Small dry-running piston, driven by air at 1 to 3 kPa, so leakage and friction matter more than strength. Datum is the wrist pin's axis, with the piston's axis vertical.

- Bore: polycarbonate, 11.000 to 11.018 mm. At the bottom of the 9 mm stroke its lower end is 9.5 mm below datum, and the piston mustn't come out of it.
- Wrist pin: steel dowel, 2 × 8 mm.
- Rod: 0.7 mm wire with an eye 3.6 mm outside, swinging 6.2° each way.
- Magnet: bought disc, 3 mm across and 2 mm thick, on the axis. Its lower face must sit 6.5 mm below datum, because that height times another part.

Thrust is 0.3 N at 200 rpm, from 20 to 50 °C. No oil, and no matching of piston to bore. 50,000 a year.

With no oil and no pairing, the fit rests on one true diameter and a material that can't swell into the bore. Aluminium 6061, anodised, takes up no water and grows less than polycarbonate. It is turned to 10.97 mm, which after coating leaves 0.02 to 0.05 mm of clearance.

The length is 12 mm, with the pin 3 mm below the top. The underside then stays 0.5 mm inside the bore. A hollow 2.5 mm deep puts the magnet's face at its set height, in a 3.2 mm pocket.

The rod's slot is 1.5 mm wide, 6 mm long and 5.5 mm deep. It stays inside the outline, so about 7.4 mm of unbroken surface seals below the pin. The pin is pressed into a 1.99 mm reamed hole, and a waist of 10.5 mm keeps the hole's edges off the bore.

Turning, slotting and cross-reaming from bar suit the quantity.

CAD program (CadQuery, mm):

```python
"""Piston. Runs dry; the band under the wrist pin seals.

The underside lies on z = 0, and the datum, the wrist pin's axis, at z = 9.
"""

import cadquery as cq

LEAD_IN = 0.3
BORE = 11
PISTON_MAGNET_T = 2
POCKET_D = 3.2
PISTON_PLAY = 0.03  # 0.02 to 0.05 once anodised, with no pairing
PISTON_D, PISTON_L = BORE - PISTON_PLAY, 12
HOLLOW_D, HOLLOW_DEPTH = 8.5, 2.5  # in the underside; its depth sets the magnet's height, which times another part
SLOT_W, SLOT_L, SLOT_DEPTH = 1.5, 6, 5.5
WRIST_DEPTH, WRIST_HOLE = 3, 1.99  # reamed through; the pin is pressed in dry
WAIST_D, WAIST_W = 10.5, 2.65  # keeps the pin hole's mouths off the bore

wrist = PISTON_L - WRIST_DEPTH
waist = (
    cq.Workplane("XY", origin=(0, 0, wrist - WAIST_W / 2))
    .circle(BORE / 2)
    .circle(WAIST_D / 2)
    .extrude(WAIST_W)
)
wrist_hole = (
    cq.Workplane("XZ", origin=(0, 0, wrist))
    .circle(WRIST_HOLE / 2)
    .extrude(BORE, both=True)
)

piston = (
    cq.Workplane("XY")
    .circle(PISTON_D / 2)
    .extrude(PISTON_L)
    .edges("%CIRCLE")
    .chamfer(LEAD_IN)
    .cut(waist)
    .faces("<Z")
    .workplane(origin=(0, 0, 0))
    .cboreHole(POCKET_D, HOLLOW_D, HOLLOW_DEPTH, depth=HOLLOW_DEPTH + PISTON_MAGNET_T)
    .faces(">Z")
    .workplane(origin=(0, 0, PISTON_L))
    .slot2D(SLOT_L, SLOT_W)
    .cutBlind(-SLOT_DEPTH)
    .cut(wrist_hole)
)

result = piston
```
